Upper arm of a palletizing robot, moved by a rod at its tail. Datum: elbow axis; x towards the wrist, y up, z to the robot's right, mm.

- Elbow (0,0): two taper bearings 50×90×21.75, cone backs at z±78, seals 60×90×8 outside them, in a fork 184 wide inside.
- Wrist (1025,0): two taper bearings 40×80×19.75, cone backs at z±60, seals 48×80×8, fork 150 wide.
- Loose rings, 60 and 48 across, lie between the bearings and may hang at most 0.3 off the axis.
- Tail (−400,0): rod eye 114 across, 64 wide, centred on z22. Its 40 mm pin, which is 48 across in the right ear and has a 48 mm sleeve round it in the left, has its head on z88, with three M6 on 62; a 58 mm locknut bears at z−25, under an 80×7 cap flush with z−44.
- A 16 mm harness runs from elbow to wrist; M8 clip at (745,66,−66).
- Loads: 9,300 N m peak about the elbow, 55 kN in the rod, 160 kg at the wrist.
- Quantity: 300 a year.

Stiffness matters more than strength here. The boom is a closed box with 9 mm walls, about 165 × 160 mm where it leaves the elbow. The peak moment there is 9,300 × 835/1,025 = 7,600 N m. Over a section modulus of about 260 cm³ that is roughly 30 MPa, little for ductile iron.

The box is sand-cast on its side. Three oval windows in each flank carry the long core, and later let a hand reach the harness, which is tied to two cast bars inside.

The tail ends in a fork with 30 mm ears and 4 mm of room on each side of the rod's eye. At elbow and wrist, the bore narrows to 60.5 and 48.5 mm over the middle 34 mm. This keeps the loose rings in line until the shaft comes through. Each pivot's seats are milled with stock and then line-bored in one clamping, with a bar slim enough for the narrow middle, so both bearings share one axis. Honing won't do: stones for the 90 and 80 mm seats cannot pass that middle, or run out at the seats' shoulders.

The model, in build123d:

```python
"""Upper arm."""

import math
from functools import cache
from typing import NamedTuple
from build123d import *

class Holes(NamedTuple):
    """A pattern of holes that enter a face."""
    face: Plane
    at: list
    d: float
    depth: float
    kind: str = "drilled"  # or tapped, reamed
    through: bool = False
    sink: tuple = ()  # counterbore: diameter, depth
    pitch: float = 0  # of a fine thread


class Seat(NamedTuple):
    """A round recess milled into a face; with no depth, a spot face."""
    face: Plane
    d: float
    depth: float = 0
    cored: float = 0  # the hole that is there before
    fit: bool = False  # finished to size, with a lead-in
    above: float = 4  # metal that may stand over the face
    in_line: bool = False  # it is brought to size last, together with any other such seat on its axis


class Groove(NamedTuple):
    """The groove for an O-ring, milled into a face."""
    face: Plane
    d: float  # inside the ring
    cord: int = 3


class Taper(NamedTuple):
    """A taper roller bearing to ISO 355, with the lip seal and the self-locking slotted nut that go with it."""
    name: str
    bore: float
    od: float
    width: float
    cone: float
    cup: float
    grams: int
    track: float  # the diameter that the seal runs on
    seal: float
    nut: tuple = ()  # name, diameter, width


def polar(r, angle, about=(0, 0)):
    return about[0] + r * math.cos(math.radians(angle)), about[1] + r * math.sin(math.radians(angle))


def ring(pcd, count, first=0):
    return [polar(pcd / 2, first + 360 * k / count) for k in range(count)]


def level(z, at=(0, 0), out=1):
    """A face square to z that looks up (out = 1) or down."""
    return Plane((*at, z), (1, 0, 0), (0, 0, out))


def end_face(x, at=(0, 0), out=1):
    """A face square to x; at is y and z."""
    return Plane((x, *at), (0, 1, 0), (out, 0, 0))


def oblong(x0, x1, y0, y1, r):
    return [(x0 + r, y0 + r, r), (x1 - r, y0 + r, r), (x1 - r, y1 - r, r), (x0 + r, y1 - r, r)]


PITCH = {3: 0.5, 4: 0.7, 5: 0.8, 6: 1, 8: 1.25, 10: 1.5, 12: 1.75, 16: 2}
DRAFT, STOCK, LEAD_IN = 1.5, 3, 0.8
N7 = 0.03  # under a bearing's size, in its seat
GLAND = {2: (1.5, 2.7), 3: (2.3, 4)}  # depth and width for an O-ring's cord, which is squeezed by a quarter
CENTRE = [(0, 0)]
HORN_REACH = 17  # from a cast bar to the tie round the harness
UPPER_ARM = 1025
CRANK = 400
DRIVE_ROD_Z = 22
ELBOW_TAPER = Taper("30210", 50, 90, 21.75, 20, 17, 540, 60, 8, ("KM10", 70, 13))
PIN_TAPER = Taper("30208", 40, 80, 19.75, 18, 16, 420, 48, 8, ("KM8", 58, 11))
ELBOW_EYE = 88
ELBOW_CONES = 78
WRIST_EYE = 70
WRIST_CONES = 60
DRIVE_EYE = 32
DRIVE_FORK = 66
NUT_ROOM = 19  # from a fork's face to its locknut's seat
PIN_SCREWS = ring(62, 3, 0)
CAGE_ROOM = (8, 4)  # a cup's shoulder is bored so much under the cup's diameter, and so deep, to clear the cage
RING_PLAY = 0.5  # a distance ring lies in a bore so much wider, which keeps it in line until its pin is in
EYE_WAIST = 17
HUMP_ROWS = [(-250, 12, 68, -72, 72, 20), (-200, 12, 116, -77, 77, 26), (-145, 12, 165, -79, 79, 30), (-80, 13, 194, -80, 80, 32), (-10, 15, 202, -80, 80, 32)]
BOOM_ROWS = [HUMP_ROWS[-1], (190, 20, 189, -80, 80, 32), (400, 11, 167, -77, 77, 32), (620, -10, 133, -72, 72, 30), (830, -34, 94, -66, 66, 28), (1025, -52, 52, -60, 60, 26)]
TAIL_ROWS = [(-400, 0, 60, -41, 85, 8), (-340, 2, 68, -41, 85, 8), (-230, 0, 75, -82, 82, 8), (-40, 0, 64, -82, 82, 8)]
UPPER_WALL = 9
UPPER_LUG = [(0, 0, 65), (275, 27, 10), (0, 50, 10), (-125, 22, 12), (-112, -42, -45)]
UPPER_WINDOWS = [[(35, 111, 23), (183, 101, 23)], [(597, 64, 27), (675, 53, 27)], [(848, 29, 24), (922, 17, 24)]]
WINDOW_FLANKS = (80, 71.5, 64.5)  # half the boom's width at each window
UPPER_BARS = [(250, 124), (560, 90)]
UPPER_HORNS = [(x, y - 3, z) for (x, y), z in zip(UPPER_BARS, (0, -30))]
CRANK_FACE = DRIVE_ROD_Z - DRIVE_FORK


def outline(corners, plane=Plane.XY, inset=0):
    """The sketch round circles (x, y, r) taken anticlockwise; a negative r is a hollow."""
    corners = [(x, y, r - inset) for x, y, r in corners]
    with BuildSketch(plane) as sketch:
        if len(corners) == 1:
            with Locations(corners[0][:2]):
                Circle(corners[0][2])
        else:
            runs = []
            for a, b in zip(corners, corners[1:] + corners[:1]):
                normal = math.degrees(math.atan2(b[1] - a[1], b[0] - a[0]) - math.acos((a[2] - b[2]) / math.dist(a[:2], b[:2])))
                runs.append((Vector(polar(a[2], normal, a)), Vector(polar(b[2], normal, b))))
            with BuildLine():
                for (start, end), (onward, _) in zip(runs, runs[1:] + runs[:1]):
                    Line(start, end)
                    TangentArc(end, onward, tangent=end - start)
            make_face()
    return sketch.sketch


def slab(corners, z0, z1, edge=0, plane=Plane.XY, draft=DRAFT):
    """A cast pad that tapers from its outline at z0 to z1, where its edge is rounded."""
    with BuildPart() as pad:
        if draft:
            inset = abs(z1 - z0) * math.tan(math.radians(draft))
            loft([outline(corners, plane.offset(z0)), outline(corners, plane.offset(z1), inset)], ruled=True)
        else:
            extrude(outline(corners, plane.offset(z0)), z1 - z0, dir=plane.z_dir)
        if edge:
            fillet(pad.faces().sort_by(Axis(plane.origin, plane.z_dir * (z1 - z0)))[-1].edges(), edge)
    return pad.part


def parted(corners, z0, z1, edge=0, parting=0, draft=DRAFT):
    """A cast pad with draft both ways from the parting."""
    return [slab(corners, parting, z, edge, draft=draft) for z in (z0, z1)]


def lofted(rows, wall=0, crown=3, ruled=False):
    """A cast beam along x through rows, or the room inside it. Its narrow sides rise to a ridge at the parting."""
    lean = math.tan(math.radians(crown))
    with BuildPart() as beam:
        for x, y0, y1, z0, z1, r in rows:
            y0, y1, z0, z1 = y0 + wall, y1 - wall, z0 + wall, z1 - wall
            with BuildSketch(Plane.YZ.offset(x)) as section:
                Polygon((y1, 0), (y1 - z1 * lean, z1), (y0 + z1 * lean, z1), (y0, 0), (y0 - z0 * lean, z0), (y1 + z0 * lean, z0), align=None)
                fillet([v for v in section.vertices() if abs(v.Y) > 1], max(r - wall, 6))
        loft(ruled=ruled)
    return beam.part


def turned(outside, inside=()):
    """A solid of revolution about z between two lines of (radius, z)."""
    inside = list(inside) or [(0, outside[0][1]), (0, outside[-1][1])]
    with BuildPart() as body:
        with BuildSketch(Plane.XZ):
            Polygon(*outside, *inside[::-1], align=None)
        revolve(axis=Axis.Z)
    return body.part


def tube(outer, inner, z0, z1):
    return turned([(outer / 2, z0), (outer / 2, z1)], [(inner / 2, z0), (inner / 2, z1)] if inner else ())


def disc(d, z0, z1, at=CENTRE, plane=Plane.XY, mode=Mode.ADD):
    """Adds cylinders to the part being built, or takes them out of it."""
    with Locations(*[plane.location * Pos(*p, (z0 + z1) / 2) for p in at]):
        Cylinder(d / 2, abs(z1 - z0), mode=mode)


def bore(d, z0, z1, at=CENTRE, plane=Plane.XY):
    disc(d, z0, z1, at, plane, Mode.SUBTRACT)


def tap_drill(holes):
    """Diameter and depth of the hole that a thread is cut in."""
    pitch = holes.pitch or PITCH[holes.d]
    return round(holes.d - pitch + 0.01, 1), holes.depth + (0 if holes.through else 2 * pitch)


def machine(features):
    """Cuts seats, grooves and holes into the part being built."""
    cuts = []
    for f in features:
        if isinstance(f, Seat):
            r, lead = f.d / 2, LEAD_IN * f.fit
            wall = [(r, -f.depth), (r, -lead), (r + lead, 0), (r + lead, f.above)] if f.fit else [(r, -f.depth), (r, f.above)]
            cuts.append(f.face.location * turned(wall))
            continue
        if isinstance(f, Groove):
            deep, wide = GLAND[f.cord]
            cuts.append(f.face.location * tube(f.d + f.cord + wide, f.d + f.cord - wide, -deep, 0))
            continue
        wall = [(f.d / 2, -f.depth), (f.d / 2, 0)]
        if f.sink:
            wall[1:] = [(f.d / 2, -f.sink[1]), (f.sink[0] / 2, -f.sink[1]), (f.sink[0] / 2, 0)]
        if f.kind == "tapped" and not f.through:
            d, depth = tap_drill(f)
            wall[:0] = [(d / 2, -depth), (d / 2, -f.depth)]
        hole = turned(wall)
        cuts += [f.face.location * Pos(*p) * hole for p in f.at]
    if cuts:
        add(cuts, mode=Mode.SUBTRACT)


def mirrored(points):
    """The same places, as a face that looks the other way sees them."""
    return [(x, -y) for x, y in points]


def eye_seats(taper, at, faces, cones, boss, shoulder=CAGE_ROOM[1]):
    """Both faces of an eye, the seats of its two bearing cups and seals, and the bores of their shoulders."""
    seats = []
    for out, face, cone in zip((-1, 1), faces, cones):
        mouth, depth = level(face, at, out), abs(face - cone) + taper.width
        seats += [Seat(mouth, boss, cored=taper.od - 12), Seat(mouth, taper.od - N7, depth, taper.od - 12, True, in_line=True),
                  Seat(mouth.offset(-depth), taper.od - CAGE_ROOM[0], shoulder, taper.od - 12, above=0.5)]
    return seats


def waist_core(taper, half):
    """The core of a long eye, which narrows round the distance ring."""
    line = [(taper.od / 2 - 6, half + STOCK), (taper.od / 2 - 6, 2 * EYE_WAIST), (taper.track / 2 + 1, EYE_WAIST), (taper.track / 2 - STOCK, EYE_WAIST - 4)]
    return turned(mirrored(line) + line[::-1])


def waist_seat(taper, at):
    return Seat(level(EYE_WAIST, at), taper.track + RING_PLAY, 2 * EYE_WAIST, taper.track - 2 * STOCK, above=1)


def fork_seats(at, middle, half, gap, boss):
    """A fork for a 40 mm pin: the head's face and screws on the right, the sleeve, locknut and cap on the left."""
    right, left, track = level(middle + half, at), level(middle - half, at, -1), PIN_TAPER.track
    return [Seat(right, boss, cored=track - 8), Seat(right, track, half - gap + 1, track - 8, True, in_line=True), Holes(right, PIN_SCREWS, 6, 15, "tapped"),
            Seat(left, boss, cored=track - 8), Seat(left, PIN_TAPER.od - N7, 7, track - 8, True), Seat(left, 72, NUT_ROOM + 1, track - 8),
            Seat(left.offset(-NUT_ROOM - 1), track, half - gap - NUT_ROOM, track - 8, True, in_line=True)]


def tooling_holes(face, points, depth):
    """Reamed holes for the fitted screws that locate a casting on the mill, either way up"""
    return Holes(face, points, 8, depth, "reamed", True)


def fixture_holes(points, left, right, depth):
    """Tooling holes in line through both sides of a casting."""
    return [tooling_holes(level(right), points, depth), tooling_holes(level(left, out=-1), mirrored(points), depth)]


def tie_horn(at):
    """Leaves a horn across a bar in the core being built, along the harness that is tied to it."""
    bore(10, -HORN_REACH - 8, HORN_REACH + 8, plane=end_face(at[0], at[1:]))


@cache
def upper_arm_skin():
    with BuildPart() as skin:
        add(lofted(BOOM_ROWS))
        add(lofted(HUMP_ROWS))
        add(lofted(TAIL_ROWS, ruled=True))
        add(parted(UPPER_LUG, -84, 84, 3))
        add(parted(oblong(-305, -245, 50, 96, 5), -10, 54, 2))  # pad on the tail
        add(parted([(0, 0, 60)], -ELBOW_EYE - STOCK, ELBOW_EYE + STOCK))
        add(parted([(UPPER_ARM, 0, 57)], -WRIST_EYE - STOCK, WRIST_EYE + STOCK))
        add(parted([(-CRANK, 0, 64)], CRANK_FACE - STOCK, DRIVE_ROD_Z + DRIVE_FORK + STOCK))
    return skin.part


FORK_GAP = (DRIVE_ROD_Z - DRIVE_EYE - 4, DRIVE_ROD_Z + DRIVE_EYE + 4)


@cache
def upper_arm_room():
    with BuildPart() as room:
        add(lofted([*BOOM_ROWS[:-1], (960, -46, 66, -62, 62, 27)], UPPER_WALL))
        add(lofted(HUMP_ROWS[1:], UPPER_WALL + 2))
        add(slab(oblong(-140, 185, -45, 45, 12), -60, 80, plane=Plane.XZ, draft=0))  # the harness enters between the lugs
        for window, half in zip(UPPER_WINDOWS, WINDOW_FLANKS):
            add(slab(window, -90, 90, draft=0))
            add([slab([(x, y, r + 6) for x, y, r in window], way * (half + 3), way * (half - 4), draft=45) for way in (1, -1)])  # its bevelled rims
        add(turned([(58, -95), (58, -45), (46, -22), (46, 22), (58, 45), (58, 95)]), mode=Mode.SUBTRACT)  # the elbow's hub
        bore(14, -90, 90, UPPER_BARS)
        bore(24, -16, 10, plane=BOOM_CLIP)  # boss for the clip's screw
        for horn in UPPER_HORNS:
            tie_horn(horn)
        add(slab([(-CRANK, 0, 76), (-310, -30, 36)], *FORK_GAP, draft=0))
        add([waist_core(ELBOW_TAPER, ELBOW_EYE), Pos(UPPER_ARM, 0) * waist_core(PIN_TAPER, WRIST_EYE)])
        disc(PIN_TAPER.track - 8, CRANK_FACE - STOCK, DRIVE_ROD_Z + DRIVE_FORK + STOCK, [(-CRANK, 0)])
    return room.part


BOOM_CLIP = level(-66, (745, 66), -1)
UPPER_ARM_CUTS = [Seat(BOOM_CLIP, 24), Holes(BOOM_CLIP, CENTRE, 8, 16, "tapped", True),
                  *eye_seats(ELBOW_TAPER, (0, 0), (-ELBOW_EYE, ELBOW_EYE), (-ELBOW_CONES, ELBOW_CONES), 122), waist_seat(ELBOW_TAPER, (0, 0)),
                  *eye_seats(PIN_TAPER, (UPPER_ARM, 0), (-WRIST_EYE, WRIST_EYE), (-WRIST_CONES, WRIST_CONES), 116), waist_seat(PIN_TAPER, (UPPER_ARM, 0)),
                  *fork_seats((-CRANK, 0), DRIVE_ROD_Z, DRIVE_FORK, DRIVE_EYE + 4, 132)]
UPPER_ARM_HOLES = fixture_holes([(-170, 100), (-50, 140), (420, 88), (770, 42)], -82, 82, 28)
skin = upper_arm_skin()
room = upper_arm_room()
features = UPPER_ARM_CUTS + UPPER_ARM_HOLES

with BuildPart() as part:
    add(skin)
    add(room, mode=Mode.SUBTRACT)
    machine(features)

result = part.part
```
